A paint robot's arm carries hose clamps at two places, at a different angle in each. One kind of plate should serve both.

Datum: the plate's middle on the arm; x along the arm.

- The arm offers four M6 threads on raised seats, at x = ±28 and y = ±103. Its painted skin lies 5 mm under the seats.
- The clamp is 38 mm long, along the hoses. Its two M6 screws, 69 mm apart across them, reach 8 mm past its foot.
- First place: upper screw at (10, 30), the other below it, the line turned 14° anticlockwise.
- Second place: upper screw at (14, −8), the line turned 15° clockwise.
- The hoses pull with up to 200 N, 44 mm above the plate.
- Solvent and overspray. 1,200 a year.

One plate with both sets of threads avoids a second version; each plate simply leaves one pair empty. The threads lie at (10, 30) and (26.7, −36.9), and at (14, −8) and (−3.9, −74.6).

It is 8 mm thick, laser-cut from aluminium 5052. That gives M6 a full 8 mm of thread, and the clamp's screws end flush with the underside, clear of the painted skin. A pull along the hoses tips the clamp over its short side with 200 × 0.044 = 8.8 N m. On a lever of 19 mm that is about 460 N for both screws, which such threads carry easily.

The outline is 84 × 234 mm, 14 mm past the fixing holes on each side, with 4 mm corners. Four 6.6 mm holes take the screws into the arm. The plate is left bare, so there is no paint to crack under the clamp.

The model, in build123d:

```python
"""Clamp plate."""

import math
from collections import namedtuple
from build123d import *

PITCH = {3: 0.5, 4: 0.7, 5: 0.8, 6: 1, 8: 1.25, 10: 1.5, 12: 1.75, 16: 2}
TAP_DRILL = {3: 2.5, 4: 3.3, 5: 4.2, 6: 5, 8: 6.8, 10: 8.5, 12: 10.2, 16: 14}
CLEARANCE = {3: 3.4, 4: 4.5, 5: 5.5, 6: 6.6, 8: 9, 10: 11, 12: 13.5, 16: 17.5, 20: 22}
DRILL_POINT, POINTED_DRILLS = 118, 25  # wider ones cut a flat floor
COVER_SCREW = 6
CLAMP_PLATE, CLAMP_PLATE_HOLES = (84, 234, 8), (56, 206)
PLATE_SEATS = [(10, 30, 14), (14, -8, -15)]  # x, y, angle
CLAMP_FOOT = 78
Holes = namedtuple("Holes", "places d depth through thread pitch thread_depth reamed counterbore countersink", defaults=(False, 0, 0, 0, False, None, 0))


def lift(z):
    return Pos(0, 0, z)


def spin(angle):
    return Rot(0, 0, angle)


def spots(points, at=Location()):
    return [at * Pos(*point) for point in points]


def corners(size):
    return [(a * size[0] / 2, b * size[1] / 2) for a, b in ((-1, -1), (1, -1), (1, 1), (-1, 1))]


def tapped(size, depth, places, through=False):
    d, pitch = size if isinstance(size, tuple) else (size, PITCH[size])
    core = d - pitch if isinstance(size, tuple) else TAP_DRILL[d]
    return Holes(places, core, depth if through else depth + 3 * pitch, through, d, pitch, depth)


def clear(size, depth, places, counterbore=None):
    return Holes(places, CLEARANCE[size], depth, True, counterbore=counterbore)


def round_solid(points):
    """The solid that an outline of (radius, z) sweeps about z."""
    return Solid.revolve(Face(Wire.make_polygon([(r, 0, z) for r, z in points])), 360, Axis.Z)


def drill(sets):
    """Cuts sets of holes out of the piece being built."""
    for h in sets:
        r, side = h.d / 2, []
        if h.counterbore:
            side = [(h.counterbore[0] / 2, 1), (h.counterbore[0] / 2, -h.counterbore[1]), (r, -h.counterbore[1]), (r, -h.depth - 1)]
        elif h.countersink:
            side = [(h.countersink / 2, 1), (h.countersink / 2, 0), (r, r - h.countersink / 2), (r, -h.depth - 1)]
        elif h.through:
            side = [((h.thread or h.d) / 2, z) for z in (1, -h.depth - 1)]
        elif h.thread:
            side = [(h.thread / 2, 1), (h.thread / 2, -h.thread_depth), (r, -h.thread_depth), (r, -h.depth)]
        else:
            side = [(r, 1), (r, -h.depth)]
        point = 0 if h.through or h.d > POINTED_DRILLS else side[-1][0] / math.tan(math.radians(DRILL_POINT / 2))
        tool = round_solid([(0, 1), *side, (0, side[-1][1] - point)])
        add([tool.moved(place) for place in h.places], mode=Mode.SUBTRACT)


def rounded_polygon(points, radius, inset=0):
    with BuildSketch(mode=Mode.PRIVATE) as plan:
        turning = sum(a[0] * b[1] - a[1] * b[0] for a, b in zip(points, [*points[1:], points[0]]))
        Polygon(*(points if turning > 0 else points[::-1]), align=None)
        if inset:
            offset(amount=-inset, kind=Kind.INTERSECTION)
        if radius:
            fillet(plan.vertices(), radius)
    return plan.sketch.face()


def rounded_rectangle(size, radius, inset=0):
    return rounded_polygon(corners((size[0] - 2 * inset, size[1] - 2 * inset)), radius)


def cover_holes(points, thickness):
    return [clear(COVER_SCREW, thickness, spots(points, lift(thickness)))]


CLAMP_SEAT = [(0, 0), (0, 9 - CLAMP_FOOT)]
CLAMP_SEATS = [Pos(x, y, CLAMP_PLATE[2]) * spin(angle) for x, y, angle in PLATE_SEATS]
CLAMP_PLATE_THREADS = tapped(6, CLAMP_PLATE[2], [place for seat in CLAMP_SEATS for place in spots(CLAMP_SEAT, seat)], True)
outline = rounded_rectangle(CLAMP_PLATE, 4)
thickness = CLAMP_PLATE[2]
holes = [*cover_holes(corners(CLAMP_PLATE_HOLES), CLAMP_PLATE[2]), CLAMP_PLATE_THREADS]
windows = ()

with BuildPart() as plate:
    extrude(outline, thickness, dir=(0, 0, 1))
    for window in windows:
        extrude(window, thickness, dir=(0, 0, 1), mode=Mode.SUBTRACT)
    drill(holes)

result = plate.part
```
